The fork joins a castor's wheel to its swivel and carries the brake. Coordinates: x forward from the swivel axis, z up from the floor, in mm.

- Balls, 4 mm: 24 above it at radius 16.5, z 66.05; 18 below it at radius 13, z 61.03. Total play 0.2.
- Fixed cups: the upper ends at radius 21.5, z 64.5; the lower has radius 18, underside z 57.4.
- Wheel: 50 across, 22 wide; M6 axle at x −22, z 25, with a clamped stack 30 long.
- Brake pins, 4 mm: pedal at (−45, 55), leaf at (−32, 54.5). Both levers are up to 29.4 wide between the legs; from 10 behind its pin, the pedal widens to 36.
- Pedal stops: against an edge at x −38 when free; from below at z 58.5, 14.5 either side of the middle, when locked. A spring leg also pushes up at z 59.
- Loads: 600 N at the axle; or 400 N there with 240 N sideways at the floor; up to 1.2 kN on the pedal's pin.
- Indoors; 500,000 a year, by a press shop.

A single pressing can give ball tracks, legs and brake mounts, so nothing needs welding. I use 2 mm S235, drawn twice, trimmed and pierced from the sides. Only the crown is case-hardened, for the balls; the whole is painted.

The crown runs in an S: a groove of 2.1 mm radius under the upper balls, then a hump whose underside has the same radius over the lower ones. Its centre hole is 23 mm across, and its rim dips to hold the lower row.

Around it the skirt is round, 44 mm across. Behind, it blends into a channel 34 mm wide, whose legs stand 30 mm apart to suit the axle stack.

The channel's level deck has its underside at z 59 and ends at x −38, which makes both pedal stops and the spring's seat. The locked pedal meets the deck in its rounded corners, which have come down to z 58.5 there. Past it the sides run on to x −50 as ears for the pedal's pin.

Deck edges and shoulder have inside radii of 1.6 mm, 0.8 of the sheet. Pin holes are 4.1 mm and axle holes 6.2 mm.

The model, in CadQuery:

```python
"""Fork."""

from math import asin, cos, degrees, radians, sin
import cadquery as cq

WHEEL_R, OFFSET = 25, 22
AXLE, PEDAL_PIN, LEAF_PIN = (-OFFSET, WHEEL_R), (-45, 55), (-32, 54.5)
PLAY, PIN_PLAY = 0.2, 0.1  # of the axle bolt in its holes, and of the greased brake pins in theirs
FORK_T, FORK_HALF, SKIRT_R = 2, 17, 22
INSIDE = FORK_HALF - FORK_T
FORK_BEND = 0.8 * FORK_T  # inside the shoulder and the deck's edges, the tightest that S235 bends
SHELF_Z, SHOULDER_R = 64, FORK_BEND + FORK_T
DECK_Z, DECK_END, DECK_R, BLEND_R = 61, -38, SHOULDER_R, 5  # the deck behind the crown is drawn level
CROWN_HOLE_R, CROWN_DIP = 11.5, 25  # the hole's rim dips away from the upper cup, and seats the lower balls
LEG_OUTLINE = [(DECK_END, 70, 0), (DECK_END, 56.8, 1.2), (-40.5, 56.8, 1), (-42.8, 60, 3), (-50, 60, 4.8),
               (-50, 50, 5), (-28.4, 43, 11), (-30.7, 16, 3.5), (-14.2, 18.2, 4), (11, 53.3, 2),
               (16, 53.3, 6), (24, 55.3, 0), (24, 70, 0)]  # x, height, corner radius
FORM_END, FOOT_Z, EAR_L = DECK_END - 0.7, 14, 22  # where the drawn form ends before it is trimmed
TRACK_R = 2.1
UPPER_R = 16.5
LOWER_R = 13
CROWN_LIP = degrees(asin((SKIRT_R - SHOULDER_R - UPPER_R) / (TRACK_R + SHOULDER_R)))
CROWN_FLANK = degrees(asin((UPPER_R - LOWER_R) / (2 * TRACK_R + FORK_T)))
RIVET_D = 4
PIN_HOLE = RIVET_D + PIN_PLAY
BOLT_D = 6
AXLE_HOLE = BOLT_D + PLAY


def crown_section():
    """Up the skirt, over the shoulder, through the upper track and over the lower one to the axis."""
    x, z = SKIRT_R, SHELF_Z + TRACK_R - (TRACK_R + SHOULDER_R) * cos(radians(CROWN_LIP))
    heading = 90
    line = cq.Workplane("XZ").moveTo(0, FOOT_Z).lineTo(SKIRT_R, FOOT_Z).lineTo(x, z)
    for radius, turn in ((SHOULDER_R, 90 + CROWN_LIP), (TRACK_R, -CROWN_LIP - CROWN_FLANK),
                         (TRACK_R + FORK_T, CROWN_FLANK + CROWN_DIP), (FORK_T, -CROWN_DIP)):
        chord = 2 * radius * sin(radians(abs(turn) / 2))
        x += chord * cos(radians(heading + turn / 2))
        z += chord * sin(radians(heading + turn / 2))
        heading += turn
        line = line.tangentArcPoint((x, z), relative=False)
    return line.lineTo(0, z).close()


def fork_body():
    """The solid inside the fork's outer face: round crown and skirt, blended into the channel behind."""
    crown = crown_section().revolve(360, (0, 0, 0), (0, 1, 0))
    channel = (
        cq.Workplane("YZ")
        .center(0, (FOOT_Z + DECK_Z) / 2)
        .rect(2 * FORK_HALF, DECK_Z - FOOT_Z)
        .extrude(FORM_END)
        .edges("|X and >Z")
        .fillet(DECK_R)
    )
    # the seam between crown and channel, without its foot
    seam = cq.selectors.BoxSelector((-SKIRT_R - 1, -FORK_HALF - 1, FOOT_Z + 1), (-10, FORK_HALF + 1, SHELF_Z))
    return crown.union(channel).edges(seam).fillet(BLEND_R)


def fork_form():
    return fork_body().faces("<X or <Z").shell(-FORK_T)


def leg_form():
    form = (
        cq.Workplane("XZ")
        .polyline([(x, z) for x, z, _ in LEG_OUTLINE])
        .close()
        .extrude(SKIRT_R + 1, both=True)
    )
    for x, z, radius in LEG_OUTLINE:
        if radius:
            form = form.edges(cq.selectors.NearestToPointSelector((x, 0, z))).fillet(radius)
    return form


ears = (
    cq.Workplane("XY", origin=(FORM_END - EAR_L, 0, FOOT_Z))
    .pushPoints([(0, side * (INSIDE + FORK_T / 2)) for side in (-1, 1)])
    .box(EAR_L, FORK_T, DECK_Z - FOOT_Z, centered=(False, True, False))
)
pin_holes = (
    cq.Workplane("XZ")
    .pushPoints([PEDAL_PIN, LEAF_PIN])
    .circle(PIN_HOLE / 2)
    .extrude(SKIRT_R + 1, both=True)
)
axle_hole = cq.Workplane("XZ").center(*AXLE).circle(AXLE_HOLE / 2).extrude(SKIRT_R + 1, both=True)
crown_hole = (
    cq.Workplane("XY", origin=(0, 0, SHELF_Z))
    .circle(CROWN_HOLE_R)
    .extrude(2 * FORK_T, both=True)
)

result = (
    fork_form()
    .union(ears)
    .intersect(leg_form())
    .cut(pin_holes)
    .cut(axle_hole)
    .cut(crown_hole)
)
```
